- Job: joins the two side plates of a hand-cranked sheet roller and holds the machine in a bench vise.
- Datum: midway between the plates, at mid-depth of their feet, 4 above the vise's jaw tops. x runs along the rolls, y to the rear, z up.
- Plates: inner faces at x = ±160.75, feet 50 deep. Each has 9 mm screw holes at (y, z) = (−15, 6.5) and (15, 36.5), and 5 mm dowel holes, 7 deep, at (15, 6.5) and (−15, 36.5). The M8 screws reach 9 to 10 mm past the plate. The dowels are 16 long.
- Vise: jaws 100 wide or more, 45 of free depth.
- Room: stay below z = 50, under the rolls.
- Load: 110 N from any side across the crank's grip, at x = 239, circling at radius 127 about an axis at z = 68.5. Rolling forces stay within the plates.
- The plates' bores must line up across the machine.
- Dry workshop; 2,000 a year.

The beam sees a modest load but must be stiff in twist and hold two faces true. Grey iron, sand cast, gives the bar, end flanges and tongue in one piece, and only the ends are machined.

The bar is solid, 40 high and 20 deep. Beside the tongue the hand force bends it with 110 × 0.194 = 21 N m, or 8 MPa on 2,667 mm³, and twist adds about 5 MPa of shear. Even tripled at the fillet, that is low for iron.

The bar swells to flanges 51 high, 50 deep and 16.5 thick, which back the plates' feet and hold threads 12 deep. Each end also has two reamed holes, 10 deep, for the dowels that line up the plates; one set-up for both ends keeps them true.

The tongue is 90 long and 36.5 deep, inside the smallest vise, and 14 thick. Its ends and underside have 1.5° of draft from a parting at mid-thickness, and fillets of 4 and 6 ease the corners at the tongue and flanges. The fillet of 4 also runs about 2.6 down the tongue's clamped faces, where square-edged jaws can't close. The brief's jaw tops, 4 below the bar, clear it by 1.4 and leave 32.5 of the tongue in the vise.

The model, in build123d:

```python
"""Beam. Its origin is the middle of the bar, 20 above the brief's datum.

BEAM_Y, BEAM_Z, PLATE_FRONT, FRAME_SCREW_Z and the places of the holes are counted
from the lower roll's axis, which lies at y = 1, z = 68.5 from that datum.
"""

from math import cos, radians, sin, tan
from build123d import *

TAP_DRILL = {5: 4.2, 6: 5, 8: 6.8}
DRILL_POINT = 118
DRAFT = 1.5  # sand castings
ROLL_L = 320
END_GAP = 0.75  # between shoulder and plate: room for the top roll to swing and the rear roll to tilt
PLATE_FRONT = -26
FOOT_DEPTH = 50
SPAN = ROLL_L + 2 * END_GAP
BEAM_Z = -48.5
BEAM_Y = PLATE_FRONT + FOOT_DEPTH / 2
BEAM_H = 40
BEAM_DEPTH = 20  # solid, since it takes the crank's twist to the tongue
FLANGE_H, FLANGE_T, FLANGE_RAMP = 51, 16.5, 5.5
BEAM_EDGE_R, FLANGE_EDGE_R, RAMP_R = 3, 1.5, 6
TONGUE_L, TONGUE_H, TONGUE_R = 90, 36.5, 4
TONGUE_T = 14
FRAME_M = 8
FRAME_SCREW_Z, FRAME_SCREW_PITCH = -47, 30
FRAME_TAP_DEPTH, FRAME_DRILL_DEPTH = 12, 14  # the holes end inside the beam's flanges
FRAME_SCREWS = [(BEAM_Y + s * FRAME_SCREW_PITCH / 2, FRAME_SCREW_Z + s * FRAME_SCREW_PITCH / 2) for s in (-1, 1)]
DOWEL_D = 5
DOWEL_SUNK = 10
DOWEL_PRESS = 0.01
DOWEL_DRILL_D, DOWEL_LEAD = 4.8, 0.3
DOWELS = [(2 * BEAM_Y - y, z) for y, z in FRAME_SCREWS]


def polar(radius, angle):
    return radius * cos(radians(angle)), radius * sin(radians(angle))


def half_section(points, rounds=()):
    """Half the section of a turned piece, through (radius, z); rounds lists (corner, radius)."""
    with BuildSketch(Plane.XZ) as section:
        with BuildLine():
            Polyline(points, close=True)
        make_face()
        for corner, radius in rounds:
            fillet(section.vertices().sort_by_distance((*corner, 0))[0], radius)
    return section.sketch


def blind_thread(size, tap_depth, drill_depth):
    """The room of a blind tapped hole, from z = 0 down."""
    core = TAP_DRILL[size] / 2
    point = core / tan(radians(DRILL_POINT / 2))
    with BuildPart() as hole:
        revolve(half_section([(0, 0), (size / 2, 0), (size / 2, -tap_depth), (core, -tap_depth),
                              (core, -drill_depth), (0, -drill_depth - point)]), Axis.Z)
    return hole.part


def dowel_hole(ream_d, ream_depth, drill_depth):
    """The room of a blind reamed hole with its lead-in, from z = 0 down"""
    r, core = ream_d / 2, DOWEL_DRILL_D / 2
    point = core / tan(radians(DRILL_POINT / 2))
    with BuildPart() as hole:
        revolve(half_section([(0, 0), (core, 0), (core, -drill_depth), (0, -drill_depth - point)]), Axis.Z)
        revolve(half_section([(0, 0), (r + DOWEL_LEAD, 0), (r, -DOWEL_LEAD), (r, -ream_depth), (0, -ream_depth)]), Axis.Z)
    return hole.part


def drafted_section(plane, depth, width, corner_r):
    """Across the beam or its tongue, drafted both ways from the upright parting."""
    edge = width / 2 - depth / 2 * tan(radians(DRAFT))
    with BuildSketch(plane) as section:
        Polygon((-depth / 2, -edge), (0, -width / 2), (depth / 2, -edge),
                (depth / 2, edge), (0, width / 2), (-depth / 2, edge), align=None)
        fillet([v for v in section.vertices() if abs(v.X) > 1], corner_r)
    return section.sketch


def flange_section(x):
    return drafted_section(Plane.YZ.offset(x), FOOT_DEPTH, FLANGE_H, FLANGE_EDGE_R)


def bar_section(x):
    return drafted_section(Plane.YZ.offset(x), BEAM_DEPTH, BEAM_H, BEAM_EDGE_R)


def beam_body():
    end, flange = SPAN / 2, SPAN / 2 - FLANGE_T
    bar = flange - FLANGE_RAMP
    with BuildPart() as beam:
        # Bar, swelling to a flange at each end
        loft([bar_section(x) if abs(x) == bar else flange_section(x) for x in (-end, -flange, -bar, bar, flange, end)], ruled=True)
        fillet([e for e in beam.edges() if abs(abs(e.center().X) - bar) < 0.01], RAMP_R)
        # Tongue for the vise
        extrude(drafted_section(Plane.YX, TONGUE_T, TONGUE_L, TONGUE_R), BEAM_H / 2 + TONGUE_H, dir=(0, 0, -1))
        fillet([e for e in beam.edges(Select.NEW) if e.center().Z > -BEAM_H / 2 - 1], TONGUE_R)
        # Draft on the tongue's underside
        for side in (-1, 1):
            split(bisect_by=Plane((0, 0, -BEAM_H / 2 - TONGUE_H), z_dir=(0, *polar(1, 90 + side * DRAFT))))
    return beam.part


def beam_mouths(places):
    """Where holes at these places of the plates enter the beam's two ends."""
    return [Plane((s * SPAN / 2, y - BEAM_Y, z - BEAM_Z), z_dir=(s, 0, 0)) for s in (-1, 1) for y, z in places]


with BuildPart() as beam:
    add(beam_body())
    with Locations(beam_mouths(FRAME_SCREWS)):
        add(blind_thread(FRAME_M, FRAME_TAP_DEPTH, FRAME_DRILL_DEPTH), mode=Mode.SUBTRACT)
    with Locations(beam_mouths(DOWELS)):
        add(dowel_hole(DOWEL_D - DOWEL_PRESS, DOWEL_SUNK, DOWEL_SUNK), mode=Mode.SUBTRACT)

result = beam.part
```
